Please design the arm that locates one side of a driven rear axle.

Datum: the pivot axis, crosswise; distances run rearward. At the pivot a welded-in steel eye, 24.9 mm outside and 46 mm long, holds a rubber bush. A wall stands 46 mm ahead of the axis.

The axle's saddle, 92 x 38 mm, rests on top of the arm, centred at 210 mm, with its underside 19 mm above the datum. Two vertical M10 bolts at 176 and 244 mm hold it. Each bolt runs in a steel sleeve of 16.9 mm outside diameter.

A damper's lower eye lies at 268.5 mm, 85 mm above the datum. The damper leans 28 degrees forward from the vertical. Its two steel ears are welded to the arm's top between 262 and 299 mm.

In a hard bump under one wheel, the pivot presses down on the arm with 1,320 N, which the saddle takes up. Road spray and grit. Quantity 400 a year.

The pivot's 1,320 N bends the arm, most of all toward the saddle.

A straight square tube suits the flat saddle and the welded ears. I saw it from 38.1 x 2.5 mm S235, as wide as the saddle. Its top lies at the required 19 mm with the pivot on its centre line.

The weakest place is the front saddle bolt, where 17 mm holes pierce top and bottom: 1,320 x 176 = 232 N m over 2,410 mm³, or 96 MPa.

The tube starts 20 mm ahead of the pivot, clear of the wall as it swings, and ends at 305 mm, 6 mm behind the ears. Total length is 325 mm. A 25 mm cross hole takes the eye. The 17 mm holes take the sleeves, which keep the bolts from flattening the tube. The arm is powder coated after welding.

The model, in OpenSCAD:

```openscad
// Trailing arm. Z runs rearward from the tube's front end, 20 ahead of the pivot axis; X points up.

$fn = 96;

eps = 0.1;
ENDS = [-1, 1];  // front, rear
// square tube: width, wall, corner radius
BOX = 38.1;
BOX_WALL = 2.5;
BOX_R = 3;
ARM_L = 210;
ARM_NOSE = 20;
REAR_ARM_TAIL = -95;
EYE_HOLE = 25;
SADDLE_BOLT_X = 34;
CRUSH_HOLE = 17;

// A sawn tube along Z from 0.
module square_tube(size, wall, r, length) {
    linear_extrude(length)
        difference() {
            offset(r) offset(delta = -r) square(size, center = true);
            square(size - 2 * wall, center = true);
        }
}

module frame_tube(length) {
    square_tube(BOX, BOX_WALL, BOX_R, length);
}

// A drill along Z, long enough to pass through both walls of the tube.
module drill(d) {
    cylinder(d = d, h = BOX + 2 * eps, center = true);
}

TRAILING_ARM_L = ARM_NOSE + ARM_L - REAR_ARM_TAIL;

difference() {
    frame_tube(TRAILING_ARM_L);

    translate([0, 0, ARM_NOSE])
        rotate([-90, 0, 0])
            drill(EYE_HOLE);

    for (e = ENDS)
        translate([0, 0, ARM_NOSE + ARM_L + e * SADDLE_BOLT_X])
            rotate([0, 90, 0])
                drill(CRUSH_HOLE);
}
```
